The black cap over a delivery robot's base is hard to see in a dim corridor. Two bright marks on its sloping rear flank should show where the robot ends.

- Datum: the robot's middle and the flank's lower edge. The flank leans 32° from upright and is flat for 24 mm up the slope.
- Sideways it is flat to 80 mm from the middle, then curves away with a radius of about 100 mm.
- Each mark is centred 60 mm from the middle and shows at least 65 × 20 mm of bright surface.
- It must survive daily wiping with disinfectant and have no edge that catches a cloth.
- No load.
- 6,000 pieces a year.

Disinfectant would wear paint or foil, so the mark is brushed stainless steel 304, which is bright without a coating. At 6,000 a year it is blanked from strip in one stroke, and tumbling breaks the edges.

The plate is 74 × 22 mm, which fits the 24 mm of flat slope with about 1 mm above and below. At 0.6 mm thick with 1.5 mm corners, it stands little above the flat part of the cap and gives a cloth nothing to catch there. It has no holes, since thin tape can hold it.

Centred at 60 mm, the plate reaches 97 mm from the middle, 17 mm past the flat. Left flat, its outer end would stand a little over 1 mm off the curve, where thin tape doesn't reach and a cloth could catch under it. So its outer 17 mm is bent toward the cap, with a radius of 115 mm: square to the leaning flank, the cap's curve is that much wider than in plan. The curve tightens a little up the slope, but the bend follows it to within 0.1 mm, too little for a cloth to get under. A second press stroke makes the bend, and turned half round, the same plate fits the other side.

The part in build123d (millimetres):

```python
"""Marker plate, as it lies on the right side. The origin is the middle of its back, which lies on the flank; x runs outward and y up the slope."""

from build123d import *

MARKER_W = 74
MARKER_H = 22
MARKER_T = 0.6
BEND = 17  # length of the outer end that follows the cap's curve
BEND_R = 115  # at the plate's back


def holes(points, diameter):
    """Round holes in the sketch being drawn."""
    with Locations(*points):
        Circle(diameter / 2, mode=Mode.SUBTRACT)


def flat_piece(width, length, corner, thickness, *patterns):
    """A rounded rectangle of sheet; each pattern is a list of hole centres and their diameter."""
    with BuildPart() as piece:
        with BuildSketch():
            RectangleRounded(width, length, corner)
            for points, diameter in patterns:
                holes(points, diameter)
        extrude(amount=thickness)
    return piece.part


def make_marker_plate():
    """Flat along the flank, with its outer end bent toward the cap."""
    start = MARKER_W / 2 - BEND
    with BuildPart() as plate:
        with BuildSketch(Plane.XZ):
            with Locations((start, -BEND_R)):
                Circle(BEND_R + MARKER_T)
                Circle(BEND_R, mode=Mode.SUBTRACT)
            with Locations((start, 0)):
                Rectangle(MARKER_W, BEND, align=(Align.MIN, Align.CENTER), mode=Mode.INTERSECT)
                Rectangle(MARKER_W, MARKER_T, align=(Align.MAX, Align.MIN))
        extrude(amount=MARKER_H, both=True)
        add(Pos(0, 0, -BEND) * flat_piece(MARKER_W, MARKER_H, 1.5, 2 * BEND), mode=Mode.INTERSECT)  # its outline
    return plate.part


result = make_marker_plate()
```
